Each motor of a small drone stands on struts inside its duct. One strut has an open channel on top with three 1 mm motor leads, and needs a lid. There are four in each drone, so 400,000 a year.

Measure from the strut's top face, starting at the motor pod.
- Strut: 5.2 mm wide on top, 2.6 mm deep, its sides leaning in 0.08 mm toward the underside. The channel is 3.2 mm wide.
- Length to cover: 25.6 mm, ending in an opening 5.4 mm wide in the duct wall.
- At that end the duct's upper half leaves 1.2 mm above the strut.
- The propeller turns above: stay below 2 mm.
- It is fitted by hand from above, without tools, and must hold in the rotor's wash and through a 50 g parcel shock.

At this number a separate fastener would cost more than the lid, so it clips on. The lid is a strip 25.2 × 5.2 × 1 mm that leaves 0.2 mm under the duct's upper half.

Near the pod, two ears carry legs down both sides of the strut, with barbs that catch 0.1 mm below its underside. Each barb must spread about 0.35 mm over a leg only some 3 mm long: 1.5 × 1.04 × 0.35 / 2.95² = 6% strain. ABS would whiten or crack at that; PP bears it, so the part is moulded in PP. A 32° ramp on each barb spreads the legs as the lid is pressed down.

The barbs are undercuts. Two windows in the strip, 2.8 mm long, let the mould reach down to form them without slides. They start 1.7 mm from the centreline, just outside the channel, so the leads stay covered.

The model, in build123d:

```python
"""Strut cover. Closes the wire channel. Its top lies in z = 0, x runs outward."""

import math
from build123d import *

DRAFT = 1
GAP = 0.1                       # between mouldings that must not bear on each other
POD_R = (8.4, 9)
STRUT_SLOPE = 17
STRUT_W = 5.2
STRUT_H = 3.6
COVER_T, COVER_END = 1, 33.5
EAR_X, EAR_LENGTH, HOOK_LENGTH = 3.2, 4.8, 2.8
EAR_BARB = (0.45, 0.8)          # its reach from the leg, and the height of its 32 degree ramp


def pad(x, y, size, z0, z1, draft=DRAFT, r=0):
    """A rib, pad or pocket of that size at z0, that tapers toward z1."""
    with BuildPart() as block:
        with BuildSketch(Plane((x, y, z0))):
            RectangleRounded(*size, r) if r else Rectangle(*size)
        extrude(amount=z1 - z0, taper=draft)
    return block.part


def both_sides(shape):
    return [shape, shape.mirror(Plane.XZ)]


def hook_windows():
    return both_sides(pad(EAR_X, STRUT_W / 2 + GAP - 0.5, (HOOK_LENGTH, 1), -STRUT_H - GAP, 1, -0.5))


length = (COVER_END - POD_R[1]) / math.cos(math.radians(STRUT_SLOPE))
inner, catch = STRUT_W / 2 + GAP, -STRUT_H - GAP
tip, foot = inner - EAR_BARB[0], catch - 0.25 - EAR_BARB[1]
with BuildPart() as cover:
    with BuildSketch():
        with Locations((0.1, 0)):
            Rectangle(length - 0.4, STRUT_W, align=(Align.MIN, Align.CENTER))
        with Locations((EAR_X, 0)):
            RectangleRounded(EAR_LENGTH, 2 * inner + 2.1, 0.4)
    extrude(amount=-COVER_T)
    add(both_sides(pad(EAR_X, inner + 0.52, (EAR_LENGTH - 0.8, 1.04), -COVER_T, foot, 0.6)))
    with BuildSketch(Plane.YZ.offset(EAR_X)):
        Polygon((inner + 0.3, catch), (tip, catch), (tip, foot + EAR_BARB[1]), (inner + 0.05, foot), (inner + 0.3, foot), align=None)
        mirror(about=Plane.YZ)
    extrude(amount=HOOK_LENGTH / 2 - GAP, both=True)
    add(hook_windows(), mode=Mode.SUBTRACT)

result = cover.part
```
